Twelve fibre splices and their spare fibre are stored in this part, inside a 1U rack box. Sizes in mm are from the centre of its underside; y points to the rear.
- Splices are shrunk sleeves, 3 across and 45 long, pressed in and lifted out by hand.
- No fibre may bend tighter than 30 radius. Fibres enter from both ends, front and rear, and need tying there.
- Two M3 studs at x ±25, y 0, stand 9 above the box's floor.
- A flat cover, 1.8 thick, lies on the rim at 11.2. It turns on pins of 2.5 diameter at y 51.5, height 13, from x ±58.8 to ±63.2, and must snap on.
- The cover's front edge is at y -47 near the middle. It must be held shut, and freed by a finger with under 15 N.
- Room: 180 x 125 x 25.
- Moulds open in a straight line; two plain side pins are allowed.
- 10,000 a year.

Bend radius draws the outline. The race is 157 x 98 mm with 40 mm corners, 38.2 mm inside the 1.8 mm wall, and tabs keep the loops down. A channel at each corner lets fibres in, over holes for ties.

It is moulded in ABS, which suits snap fits. Each sleeve sits between four staggered teeth 2.7 mm apart, under barbs that leave a 2.1 mm throat. To pass, a tooth bends 0.45 mm: 1.5 x 1.4 x 0.45/7.7² = 1.6% strain. Teeth half as tall would reach over 6%, so ribs lift the sleeves 5 mm off the floor.

The hinge forks have 2.7 mm bores and 2.1 mm throats, and are slit so that they spread for the pins.

At the front, a tongue 1.6 mm thick hooks 0.5 mm over the cover. Freeing it takes about 4 N, and a bar in front limits its travel.

Openings under every barb and tab let the mould pull straight; only the fork bores need side pins.

The model, in FreeCAD:

```python
"""Splice tray."""

import FreeCAD as App
import Part
from FreeCAD import Vector
from math import atan2, degrees, radians, tan

GAP = 0.3
TRAY_L, TRAY_W, TRAY_H = 157, 98, 11.2
END_R, CORNER_R = 70, 40  # stored fibre bends at 37.5 or more
WALL, DRAFT, PLAY = 1.8, 1, 0.1
BARB_LAND, LEAD_IN = 0.5, 30
CHANNEL_L, CHANNEL_W, CHANNEL_Y = 154, 12.6, 40.7
TIE_X, TIE_PITCH, TIE_L, TIE_W, TIE_GAP = 71, 5.4, 3, 1.6, 1.8  # the ties pass under the raised channels
TAB_X, TAB_ANGLE, TAB_L, TAB_W, TAB_T = 33, 14, 7, 6, WALL
COMB_X, COMB_Y, COMB_PITCH, COMB_SLOTS, COMB_GAP = (10.5, 16), 27, 4.7, 6, 2.7  # two banks
TOOTH_L, TOOTH_T, TOOTH_H, TOOTH_BARB, TOOTH_WINDOW = 4, 1.4, 9, 0.3, 1.2
BED_X, BED_T, BED_H = 6, 1.4, 5  # ribs that the sleeves lie on
SPLICE_D = 3
SPLICE_Z = WALL + BED_H + SPLICE_D / 2
TOOTH_Z = SPLICE_Z + 0.4 * SPLICE_D  # underside of the barbs
TRAY_STUD_PITCH = 50
TRAY_HOLE = 3.6
COVER_T = 1.8
HINGE_Y, HINGE_Z = 51.5, TRAY_H + COVER_T
LUG_X = 57.3
LUG_W = 3
FORK_T, FORK_W, FORK_H, FORK_BORE, FORK_THROAT, FORK_SLIT = 2.4, 6, 2.2, 2.7, 2.1, 1.4
FORK_X = LUG_X + LUG_W / 2 + GAP + FORK_T / 2
CATCH_W, CATCH_T, CATCH_BARB, CATCH_TIP = 5.4, 1.6, 0.8, 2.2
CATCH_Z = HINGE_Z + GAP
CATCH_LEAN = CATCH_Z * tan(radians(DRAFT / 2))
CATCH_Y = -TRAY_W / 2 + CATCH_LEAN + CATCH_T  # inner face, under the barb
GUARD_X, GUARD_T, GUARD_L = (1.9, 6.6), 1.5, 2.8
STOP_Z, STOP_H, STOP_GAP = 14, 5, 0.9  # the bar that ends the catch's travel
SIDES = (-1, 1)
X_AXIS, Z_AXIS = Vector(1, 0, 0), Vector(0, 0, 1)


def at(x=0, y=0, turn=0):
    """Place in the plan view, turned about Z."""
    return App.Placement(Vector(x, y, 0), App.Rotation(Z_AXIS, turn))


SPLICE_YS = [s * COMB_Y + (i - (COMB_SLOTS - 1) / 2) * COMB_PITCH for s in SIDES for i in range(COMB_SLOTS)]
GUARD_XS = sorted(s * x for s in SIDES for x in GUARD_X)
TOOTH_PLACES = [at(s * x, y, turn) * at(y=-COMB_GAP / 2) for x, turn in zip(COMB_X, (0, 180)) for s in SIDES for y in SPLICE_YS]
TAB_PLACES = [at(turn=turn) * place for turn in (0, 180) for s in SIDES for place in (
    at(s * TAB_X, TRAY_W / 2 - WALL, -90),
    at(TRAY_L / 2 - END_R, 0, s * TAB_ANGLE) * at(END_R - WALL, 0, 180))]


def oval(inset=0, z=0):
    """Outline of the tray's fibre race."""
    r, y, corner = END_R - inset, TRAY_W / 2 - inset, CORNER_R - inset
    end_x = TRAY_L / 2 - END_R
    dx, dy = ((r - corner) ** 2 - (y - corner) ** 2) ** 0.5, y - corner
    x = end_x + dx
    # where the corner arcs meet the end arcs
    meet = degrees(atan2(dy, dx))
    return Part.Wire([
        Part.makeLine(Vector(-x, -y, z), Vector(x, -y, z)),
        Part.makeCircle(corner, Vector(x, -dy, z), Z_AXIS, 270, 360 - meet),
        Part.makeCircle(r, Vector(end_x, 0, z), Z_AXIS, -meet, meet),
        Part.makeCircle(corner, Vector(x, dy, z), Z_AXIS, meet, 90),
        Part.makeLine(Vector(x, y, z), Vector(-x, y, z)),
        Part.makeCircle(corner, Vector(-x, dy, z), Z_AXIS, 90, 180 - meet),
        Part.makeCircle(r, Vector(-end_x, 0, z), Z_AXIS, 180 - meet, 180 + meet),
        Part.makeCircle(corner, Vector(-x, -dy, z), Z_AXIS, 180 + meet, 270),
    ])


def drafted_oval(height, draft, inset=0, z=0):
    """Solid on the race's outline that narrows upwards by the draft."""
    top_inset = inset + height * tan(radians(draft))
    return Part.makeLoft([oval(inset, z), oval(top_inset, z + height)], True, True)


def drafted_block(length, width, height, draft, x=0, y=0, z=0):
    """Block on a centred length x width base that narrows upwards by the draft."""
    lean = height * tan(radians(draft))
    l, w = length / 2, width / 2
    block = Part.makeWedge(-l, 0, -w, lean - w, lean - l, l, height, w, w - lean, l - lean)
    return block.rotated(Vector(), X_AXIS, 90).translated(Vector(x, y, z))


def rectangle(length, width, y, z):
    """Outline centred on x = 0."""
    l, w = length / 2, width / 2
    return Part.makePolygon([
        Vector(-l, y - w, z), Vector(l, y - w, z), Vector(l, y + w, z), Vector(-l, y + w, z), Vector(-l, y - w, z)
    ])


def placed(part, places):
    """Copies of a part at the given places."""
    copies = []
    for place in places:
        copy = part.copy()
        copy.Placement = place * part.Placement
        copies.append(copy)
    return copies


def opening(length, width, height, draft):
    """Opening from below that narrows to length x width at its top."""
    spread = 2 * height * tan(radians(draft))
    return drafted_block(length + spread, width + spread, height, draft)


def tray_windows():
    """Openings from below: under the entry channels, each tab, each barb and the catch's stop."""
    race = Part.Face(oval()).extrude(Vector(0, 0, TIE_GAP))
    windows = []
    for s in SIDES:
        corner = Vector(-CHANNEL_L / 2, s * CHANNEL_Y - CHANNEL_W / 2, 0)
        windows.append(Part.makeBox(CHANNEL_L, CHANNEL_W, TIE_GAP, corner).cut(race))
    tab_window = opening(TAB_L + 2 * GAP, TAB_W + GAP, TRAY_H - TAB_T, DRAFT)
    windows += placed(tab_window, [place * at(TAB_L / 2) for place in TAB_PLACES])
    catch_window = opening(CATCH_W, 2 * CATCH_BARB, CATCH_Z, DRAFT / 2)
    windows.append(catch_window.translated(Vector(0, CATCH_Y + CATCH_BARB, 0)))
    for left, right in zip(GUARD_XS, GUARD_XS[1:]):
        stop_window = opening(right - left - GUARD_T, GUARD_L, STOP_Z - STOP_H, DRAFT / 2)
        windows.append(
            stop_window.translated(Vector((left + right) / 2, -TRAY_W / 2 - STOP_GAP + PLAY - GUARD_L / 2, 0))
        )
    tooth_window = opening(TOOTH_L, TOOTH_WINDOW, TOOTH_Z, DRAFT / 2)
    return windows + placed(tooth_window, [place * at(y=TOOTH_WINDOW / 2) for place in TOOTH_PLACES])


front = -TRAY_W / 2

# oval race with an entry channel at each corner
tray = drafted_oval(TRAY_H, DRAFT)
channels = [drafted_block(CHANNEL_L, CHANNEL_W, TRAY_H, DRAFT, y=s * CHANNEL_Y) for s in SIDES]
webs = [  # webs to the hinge forks
    drafted_block(FORK_T - GAP, HINGE_Y - CHANNEL_Y, TRAY_H - GAP, DRAFT, s * FORK_X, (HINGE_Y + CHANNEL_Y) / 2)
    for s in SIDES
]
tray = tray.multiFuse(channels + webs)
tray = tray.cut(drafted_oval(TRAY_H, -DRAFT, WALL, WALL))
tray = tray.cut([
    drafted_block(TRAY_L, CHANNEL_W - 2 * WALL, TRAY_H, -DRAFT, y=s * CHANNEL_Y, z=WALL + TIE_GAP)
    for s in SIDES
])
tray = tray.removeSplitter()
inner_wall = CHANNEL_Y - CHANNEL_W / 2 + WALL
wall_ends = [
    e for e in tray.Edges
    if abs(e.Length - TRAY_H + WALL + TIE_GAP) < PLAY and abs(abs(e.CenterOfMass.y) - inner_wall) < GAP
]
wall_ends.sort(key=lambda e: abs(e.CenterOfMass.x))
tray = tray.makeFillet(WALL / 3, wall_ends[:4])  # where the fibres turn into the race
floor = min(tray.Faces, key=lambda f: f.CenterOfMass.distanceToPoint(Vector(0, 0, WALL)))
tray = tray.makeFillet(WALL / 4, floor.Edges)

# hinge forks, slit down to the floor so that the cover's pins snap in
tray = tray.multiFuse([
    drafted_block(FORK_T, FORK_W, HINGE_Z + FORK_H, DRAFT, s * FORK_X, HINGE_Y) for s in SIDES
])
bore = Part.makeCylinder(FORK_BORE / 2, TRAY_L, Vector(-TRAY_L / 2, HINGE_Y, HINGE_Z), X_AXIS)
throat = Part.makeBox(TRAY_L, FORK_THROAT, FORK_H, Vector(-TRAY_L / 2, HINGE_Y - FORK_THROAT / 2, HINGE_Z))
mouth = Part.makeBox(
    TRAY_L, FORK_THROAT, FORK_THROAT, Vector(-TRAY_L / 2, -FORK_THROAT / 2, -FORK_THROAT / 2)
)
mouth = mouth.rotated(Vector(), X_AXIS, 45).translated(Vector(0, HINGE_Y, HINGE_Z + FORK_H))
tray = tray.cut(bore.multiFuse([throat, mouth]))
tray = tray.cut(drafted_block(TRAY_L, FORK_SLIT, HINGE_Z - WALL, -DRAFT / 2, y=HINGE_Y, z=WALL))

# catch: a barbed tongue in a gap of the front wall, behind a guard that stops it
tray = tray.fuse(drafted_block(
    2 * GUARD_X[1] + GUARD_T, GUARD_L + CATCH_T, STOP_Z, DRAFT / 2, y=front + (CATCH_T - GUARD_L) / 2
))
gap_l, gap_w = 2 * (GUARD_X[1] - GUARD_T), 2 * WALL
gap_spread = 2 * STOP_Z * tan(radians(DRAFT / 2))
gap_y = front - STOP_GAP + gap_w / 2
tray = tray.cut(Part.makeLoft([
    rectangle(gap_l, gap_w, gap_y, WALL),
    rectangle(gap_l + gap_spread, gap_w + gap_spread, gap_y, WALL + STOP_Z),
], True, True))
tongue_t = CATCH_T + CATCH_BARB + 2 * CATCH_LEAN
tray = tray.fuse(drafted_block(CATCH_W, tongue_t, CATCH_Z + CATCH_TIP, DRAFT / 2, y=front + tongue_t / 2))
lead_in = Part.makeBox(CATCH_W, CATCH_TIP, 2 * CATCH_TIP, Vector(-CATCH_W / 2, 0, 0))
lead_in = lead_in.rotated(Vector(), X_AXIS, LEAD_IN)
tray = tray.cut(lead_in.translated(Vector(0, CATCH_Y + CATCH_BARB, CATCH_Z + BARB_LAND)))

# tabs that keep the fibre loops down
tab_z = TRAY_H - TAB_T
root_right, root_left = Vector(-WALL / 2, -TAB_W / 2, tab_z), Vector(-WALL / 2, TAB_W / 2, tab_z)
tip_right, tip_left = Vector(TAB_L - TAB_W / 2, -TAB_W / 2, tab_z), Vector(TAB_L - TAB_W / 2, TAB_W / 2, tab_z)
tab = Part.Face(Part.Wire([
    Part.makeLine(root_right, tip_right),
    Part.Arc(tip_right, Vector(TAB_L, 0, tab_z), tip_left).toShape(),
    Part.makeLine(tip_left, root_left),
    Part.makeLine(root_left, root_right),
])).extrude(Vector(0, 0, TAB_T))
tray = tray.multiFuse(placed(tab, TAB_PLACES))

# staggered combs: each splice sleeve snaps down onto two ribs between four barbed teeth of its own, which stay sprung against it
tooth_w = TOOTH_T + TOOTH_BARB + PLAY
tooth = drafted_block(
    TOOTH_L, tooth_w, TOOTH_H, DRAFT / 2, y=TOOTH_BARB + PLAY / 2 - tooth_w / 2, z=WALL
)
tooth = tooth.makeChamfer(TOOTH_BARB, [
    e for e in tooth.Edges if e.CenterOfMass.z > WALL + TOOTH_H - PLAY and e.Length > tooth_w
])
beds = [
    drafted_block(BED_T, COMB_SLOTS * COMB_PITCH, BED_H, DRAFT / 2, sx * BED_X, sy * COMB_Y, WALL)
    for sx in SIDES for sy in SIDES
]
tray = tray.multiFuse(placed(tooth, TOOTH_PLACES) + beds)
tray = tray.cut(tray_windows())

# holes for cable ties and for the floor studs
tie_points = [
    (sx * TIE_X + tx * TIE_PITCH / 2, sy * CHANNEL_Y + ty * TIE_PITCH / 2)
    for sx in SIDES for sy in SIDES for tx in SIDES for ty in SIDES
]
holes = [
    Part.makeBox(TIE_L, TIE_W, WALL + TIE_GAP, Vector(x - TIE_L / 2, y - TIE_W / 2, 0)) for x, y in tie_points
]
holes += [
    Part.makeCylinder(TRAY_HOLE / 2, WALL + TIE_GAP, Vector(s * TRAY_STUD_PITCH / 2, 0, 0)) for s in SIDES
]
tray = tray.cut(holes)

result = tray.removeSplitter()
Part.show(result)
```
